A pilot's camera hangs between two upright side plates in the nose of a quadcopter, and this is one of them. Lengths are from the craft's centre with the nose negative; heights are from mid-height between the decks.

- The decks are 1.5 mm thick, with inner faces 15 mm apart on posts. Screws into the posts' ends pull them together.
- Each deck has a slot 1.6 × 7 mm with round ends, centred at −33.8, and a front edge at −41.3.
- The camera tilts by hand on an M2 screw at −35.6, height 0. Friction must hold its angle.
- The lens rim is 9.6 mm across and 8 mm ahead of that axis. It must stay behind the plate's nose from level to 40° up.
- The plate takes the knock when a branch gets between the front propellers.

Same piece left and right, 20,000 a year.

One flat shape, the same top and bottom, serves both sides. It is routed from 1.5 mm phenolic laminate to suit the 1.6 mm slots.

The lens rim swings on a radius of √(8² + 4.8²) = 9.3 mm, so it reaches −44.9. The plate's nose stands at −45.3, which keeps it 0.4 mm ahead at the worst angle.

Each tab is 6 mm long, and its corners bear in the slot's round ends. Shoulders before and behind it are 15.1 mm apart, against 15 mm between the decks, so the post screws clamp the plate and it cannot rattle. A horn hooks over each deck's front edge with a 0.1 mm gap, and takes a knock from ahead.

The inside corners have 1.6 mm round reliefs, because a router can't leave them sharp and the shoulders must seat flat. The pivot hole is 2.2 mm. Two three-cornered windows lighten the front.

The part in CadQuery (millimetres):

```python
"""Camera plate. Lies flat: its x is the craft's y, its y the height from the middle of the cage. Each tab has a shoulder before and behind it."""

import cadquery as cq

M2_CLEAR = 2.2
PLATE_T = 1.5
STANDOFF_L = 15
NOSE_Y = -41.3
SLOT_W = 1.6
TAB_Y = -33.8
TAB_L = 6
CAGE_PINCH, HORN_GAP = 0.1, 0.1  # the camera plates stand higher than the standoffs, so that the frame screws clamp them
CAGE_NOSE_Y, CAGE_HEEL_Y, CAGE_BACK_Y = -45.3, -28.2, -30.5
CAGE_WINDOW = [(-42.6, 1.5, 1.1), (-41.4, 6.3, 1.1), (-36, 3.9, 1)]  # y, z from the plate's middle
CAMERA_Y = -35.6


def outline(corners):
    """The plate inside corners (x, y, radius)."""
    body = cq.Workplane("XY").polyline([c[:2] for c in corners]).close().extrude(PLATE_T)
    for x, y, r in corners:
        if r > 0:
            body = body.edges("|Z").edges(cq.selectors.NearestToPointSelector((x, y, PLATE_T / 2))).fillet(r)
    return body


shoulder, tip = (STANDOFF_L + CAGE_PINCH) / 2, STANDOFF_L / 2 + PLATE_T
tab_front, tab_back, horn, relief = TAB_Y - TAB_L / 2, TAB_Y + TAB_L / 2, NOSE_Y - HORN_GAP, SLOT_W / 2
upper = [(CAGE_BACK_Y, 2.5, 4), (CAGE_HEEL_Y, shoulder - 2, 1), (CAGE_HEEL_Y, shoulder, 0), (tab_back, shoulder, 0), (tab_back, tip, 0.3),
         (tab_front, tip, 0.3), (tab_front, shoulder, 0), (horn, shoulder, 0), (horn, tip, 0.3), (horn - 1.5, tip, 1), (CAGE_NOSE_Y, 3.5, 12)]
plate = outline(upper + [(x, -y, r) for x, y, r in reversed(upper)])
for side in (1, -1):
    plate = plate.cut(outline([(x, side * y, r) for x, y, r in CAGE_WINDOW]))
    corners = [(x, side * shoulder) for x in (tab_back + relief, tab_front - relief, horn + relief)]
    plate = plate.cut(cq.Workplane("XY").pushPoints(corners).circle(relief).extrude(PLATE_T))  # corner reliefs
plate = plate.cut(cq.Workplane("XY").center(CAMERA_Y, 0).circle(M2_CLEAR / 2).extrude(PLATE_T))

result = plate
```
